This part holds a door's pivot bush against the sill or head of a recessed doorway in a pass box. Measure from the pivot axis: x away from the hinge side, y into the recess.

- The leaf's edge runs 7.5 mm from the doorway's surface. Packing under the part takes 1 mm of that in the normal case. A bush flange of 1 mm and a thrust washer of 0.5 mm lie next to the leaf.
- The bush is 10 mm outside, with a 4.5 mm barrel and a 15 mm flange on the leaf's side. It must sit tight.
- The doorway offers M5 threads at (25.5, 6.5), (25.5, 19) and (6, 19).
- The recess ends at x = -15. Its front is at y = -8 and its back wall at y = 27.
- A person leaning on the open door puts 900 N sideways on the bush.
- Daily wiping with 70% isopropyl alcohol.
- 1200 a year, two for each box.

Of the 7.5 mm beside the leaf, packing, flange and washer take 2.5. The plate gets the remaining 5 mm. That holds the whole 4.5 mm barrel of the bush, which presses on its seat with 900 / (10 x 4.5) = 20 MPa.

Only 1.5 mm is left between plate and leaf, and an M5 button head is 2.75 mm high. So the three screws are countersunk in the face toward the leaf. The countersinks are 11.2 mm wide and 2.85 deep, with 2.15 mm of straight hole below.

The outline is 49 x 34 mm with 3 mm corners. It runs from x = -14 to 35 and from y = -7.5 to 26.5, so it clears the recess by 1 mm at the side and 0.5 mm at front and back.

I laser-cut it from 304 plate, which stands the alcohol. A laser edge is too rough for a press fit, so the bush's 10 mm seat is reamed. The countersinks are cut in the same jig, which keeps the pivot true to the screws.

The part in build123d (millimetres):

```python
"""Hinge plate."""

from build123d import *

RECESS = 35
PLATE_R = 3
PIVOT_X, PIVOT_DEPTH, PIVOT_D = -250, 8, 8
HINGE_BUSH = (PIVOT_D, 10, 5.5, 15)
HINGE_T, HINGE_PLATE_X, HINGE_INSET, HINGE_THREAD = 5, (-264, -215), 0.5, 5
PAD_DEPTH = RECESS - 0.5
HINGE_SCREWS = [(-224.5, 14.5), (-224.5, 27), (-244, 27)]  # x from the doorway's middle and depth from its front, clear of the open leaf
CLEAR = {3: 3.4, 4: 4.5, 5: 5.5, 6: 6.6, 8: 9}
COUNTERSINK = 2.24  # ISO 10642 head, in thread diameters
HINGE_HOLES = [(x - PIVOT_X, deep - PIVOT_DEPTH) for x, deep in HINGE_SCREWS]


def hinge_pad(left, right, near, hole):
    """Plate on a sill or head about the pivot; y runs into the doorway."""
    with BuildSketch() as pad:
        with Locations((left - PIVOT_X, near - PIVOT_DEPTH)):
            RectangleRounded(right - left, PAD_DEPTH - near, PLATE_R, align=Align.MIN)
        with Locations(*HINGE_HOLES):
            Circle(hole / 2, mode=Mode.SUBTRACT)
    return pad.sketch


face = HINGE_T

with BuildPart() as plate:
    extrude(hinge_pad(*HINGE_PLATE_X, HINGE_INSET, CLEAR[HINGE_THREAD]), HINGE_T)
    Hole(HINGE_BUSH[1] / 2)
    with Locations(*[Location((x, y, face), (0 if face else 180, 0, 0)) for x, y in HINGE_HOLES]):
        CounterSinkHole(CLEAR[HINGE_THREAD] / 2, COUNTERSINK * HINGE_THREAD / 2, counter_sink_angle=90)

result = plate.part
```
